One of these sits on each end of a servo motor's stator stack, 120,000 a year, to keep twelve coils of 0.4 mm wire off the iron at up to 130 °C and hold their ends in place while they are wound. Measured from the stack's end face, the coils rise to 3.8 mm and, at one end of the stack only, a connection board rests at 4.8 mm, soldered to 24 square pins of 0.5 mm that stand at radius 26 mm, 5 degrees either side of each tooth. The stack is 55 mm across and has a bore of 37.6 mm, teeth 4.3 mm wide every 30 degrees, slots from radius 19.5 to 25.25 mm and a notch 1.9 mm wide and 1.1 mm deep in the rim behind each tooth, while the housing round the insulator is 54.2 mm inside at its narrower end. Each slot has a paper liner 0.2 mm thick, which runs on 1 mm past the stack at both ends.

The piece must insulate, stay stiff when hot and hold pressed pins, so it is moulded in PBT-GF30 V0.

A 1 mm ring with the stack's own slot shape covers the teeth. An outer wall up to 4.8 mm carries the board, and twelve inner cheeks, 6.4 mm wide and 3.8 mm high, keep the coil ends from slipping into the bore. Pin holes are round, 0.66 mm across, and end 3.9 mm below the wall's top. A 0.5 mm square pin measures 0.71 mm over its corners, so it bites. A notch 1.7 mm wide and 1.9 mm deep at each pin lets the coil's wire reach it, and leaves 2 mm of hole to hold the pin.

Four tabs, 1.2 mm long with 0.05 mm of play, drop into the rim notches and set the angle. The outside is 54 mm, only 0.1 mm from the housing, so the gate sits on a flat 26.5 mm from the axis, where its stub has 0.6 mm of room.

CAD program (FreeCAD, mm):

```python
"""End insulator."""

import FreeCAD as App
import Part
from FreeCAD import Vector
from math import cos, radians, sin, tan

FRAME = 60
SHEET_T = 0.5
SLOTS = 12
STATOR_D = 55
SLOT_PITCH = 360 / SLOTS
FIRST_TOOTH = -SLOT_PITCH / 2
TOOTH_W, SLOT_FROM, SLOT_TO, SLOT_FLOOR, SLOT_MOUTH, SLOT_R = 4.3, 19.5, 24.9, 25.25, 2.2, 0.3
BACK_NOTCH = (1.1, 1.9)  # depth and width; every tooth has one, so that the stator keeps its symmetry and does not cog
TAB_L, TAB_PLAY, FIRST_TAB = 1.2, 0.05, FIRST_TOOTH + 2 * SLOT_PITCH
LINER_T = 0.2
INSULATOR_D, INSULATOR_T, INSULATOR_H, CHEEK_W, CHEEK_H = (37.8, 54), 1, 4.8, 6.4, 3.8
GATE_FLAT, GATE_WALL = 26.5, 1.1  # a flat on the insulator's rim keeps the gate's vestige clear of the housing
PIN_R = 26
PIN_SPREAD = 5
PIN_D = 0.66
PIN_IN = 3.9
LEAD_NOTCH = (1.7, 1.9)
DRAFT = 1


def polar(r, angle):
    return r * cos(radians(angle)), r * sin(radians(angle))


def slope(length, angle):
    return length * tan(radians(angle))


def around(shape, angles):
    """Copies of the shape, turned about the z axis."""
    return [shape.rotated(Vector(0, 0, 0), Vector(0, 0, 1), a) for a in angles]


def outline(points, z):
    """A closed polygon at height z."""
    corners = [Vector(x, y, z) for x, y in points]
    return Part.makePolygon(corners + corners[:1])


def upright_edges(shape):
    return [e for e in shape.Edges if e.BoundBox.ZLength > 0.5]


def tapered_block(x_from, x_to, width, z, height, taper):
    """A block about the x axis that narrows from z to z + height."""
    wires = []
    for level, inset in ((z, 0), (z + height, slope(abs(height), taper))):
        x0, x1, y = x_from + inset, x_to - inset, width / 2 - inset
        wires.append(outline([(x0, -y), (x1, -y), (x1, y), (x0, y)], level))
    return Part.makeLoft(wires, True, True)


TEETH = [FIRST_TOOTH + SLOT_PITCH * k for k in range(SLOTS)]
PIN_ANGLES = [tooth + side * PIN_SPREAD for tooth in TEETH for side in (-1, 1)]
PINS = [polar(PIN_R, a) for a in PIN_ANGLES]


def make_slot(height):
    """The slot between two teeth, about the x axis."""
    half = SLOT_PITCH / 2
    turn = App.Rotation(Vector(0, 0, 1), -half)
    tip, root = (turn.multVec(Vector(r, TOOTH_W / 2, 0)) for r in (SLOT_FROM, SLOT_TO))
    wire = outline([
        (SLOT_FROM / cos(radians(half)), 0), (tip.x, tip.y), (root.x, root.y),
        (SLOT_TO / cos(radians(half)), 0), (root.x, -root.y), (tip.x, -tip.y),
    ], 0)
    slot = Part.Face(wire).extrude(Vector(0, 0, height))
    slot = slot.makeFillet(SLOT_R, [e for e in upright_edges(slot) if abs(e.CenterOfMass.y) > 1])
    slot = slot.common(Part.makeBox(SLOT_FLOOR, FRAME, height, Vector(0, -FRAME / 2, 0)))
    mouth = Part.makeBox(4, SLOT_MOUTH, height, Vector(SLOT_FROM - 2, -SLOT_MOUTH / 2, 0))
    return slot.fuse(mouth).removeSplitter()


def back_notch(height, inset=0):
    """The notch in the stator's rim behind the tooth on the x axis."""
    depth, width = BACK_NOTCH[0] - inset, BACK_NOTCH[1] - 2 * inset
    notch = Part.makeBox(2 * depth, width, height, Vector(STATOR_D / 2 - depth, -width / 2, 0))
    return notch.makeFillet(SHEET_T - inset, upright_edges(notch))


def pocket_outline(inset, z):
    """The inside of the outer wall: a flat behind every tooth and one at the gate."""
    half = SLOT_PITCH / 2
    flat = SLOT_TO + 0.1 - inset
    gate = GATE_FLAT - GATE_WALL - inset
    y = (flat - gate * cos(radians(half))) / sin(radians(half))
    corners = [polar(flat / cos(radians(half)), SLOT_PITCH * k) for k in range(1, SLOTS)]
    return outline([(gate, y)] + corners + [(gate, -y)], z)


COIL_FROM = SLOT_FROM + 2 * LINER_T + 0.05


def make_end_insulator():
    inner_r, outer_r = INSULATOR_D[0] / 2, INSULATOR_D[1] / 2
    insulator = Part.makeCylinder(outer_r, INSULATOR_T)
    insulator = insulator.cut(Part.makeCylinder(inner_r, INSULATOR_T))
    insulator = insulator.cut(around(make_slot(INSULATOR_T), [SLOT_PITCH * k for k in range(SLOTS)]))

    # The outer wall and twelve cheeks keep the coil ends on their teeth
    wall_h = INSULATOR_H - INSULATOR_T
    wall = Part.makeCone(outer_r, outer_r - slope(wall_h, DRAFT), wall_h, Vector(0, 0, INSULATOR_T))
    pocket = Part.makeLoft([
        pocket_outline(slope(wall_h, DRAFT), INSULATOR_T),
        pocket_outline(0, INSULATOR_H),
    ], True, True)
    insulator = insulator.fuse(wall.cut(pocket)).removeSplitter()

    low, high = -1, INSULATOR_H + 1
    gate = Part.Face(Part.makePolygon([
        Vector(GATE_FLAT - slope(low, DRAFT), -FRAME / 2, low),
        Vector(FRAME / 2, -FRAME / 2, low),
        Vector(FRAME / 2, -FRAME / 2, high),
        Vector(GATE_FLAT - slope(high, DRAFT), -FRAME / 2, high),
        Vector(GATE_FLAT - slope(low, DRAFT), -FRAME / 2, low),
    ])).extrude(Vector(0, FRAME, 0))
    insulator = insulator.cut(gate)

    cheek_h = CHEEK_H - INSULATOR_T
    cheek = tapered_block(COIL_FROM - 2.05, COIL_FROM - 0.05, CHEEK_W, INSULATOR_T, cheek_h, DRAFT)
    cheek = cheek.cut(Part.makeCone(inner_r, inner_r + slope(cheek_h, DRAFT), cheek_h, Vector(0, 0, INSULATOR_T)))
    insulator = insulator.fuse(around(cheek, TEETH)).removeSplitter()

    # Four tabs clock it in the stator's back notches
    tab = back_notch(TAB_L, TAB_PLAY).common(Part.makeCylinder(STATOR_D / 2 - 0.15, TAB_L))
    tab = tab.translated(Vector(0, 0, -TAB_L))
    insulator = insulator.fuse(around(tab, [FIRST_TAB + 90 * k for k in range(4)])).removeSplitter()

    pins = [Part.makeCylinder(PIN_D / 2, PIN_IN, Vector(x, y, INSULATOR_H - PIN_IN)) for x, y in PINS]
    insulator = insulator.cut(pins)
    lead_notch = tapered_block(PIN_R - 2, PIN_R + 2, LEAD_NOTCH[0], INSULATOR_H, -LEAD_NOTCH[1], 5)
    insulator = insulator.cut(around(lead_notch, PIN_ANGLES))
    return insulator.removeSplitter()


result = make_end_insulator()
Part.show(result)
```
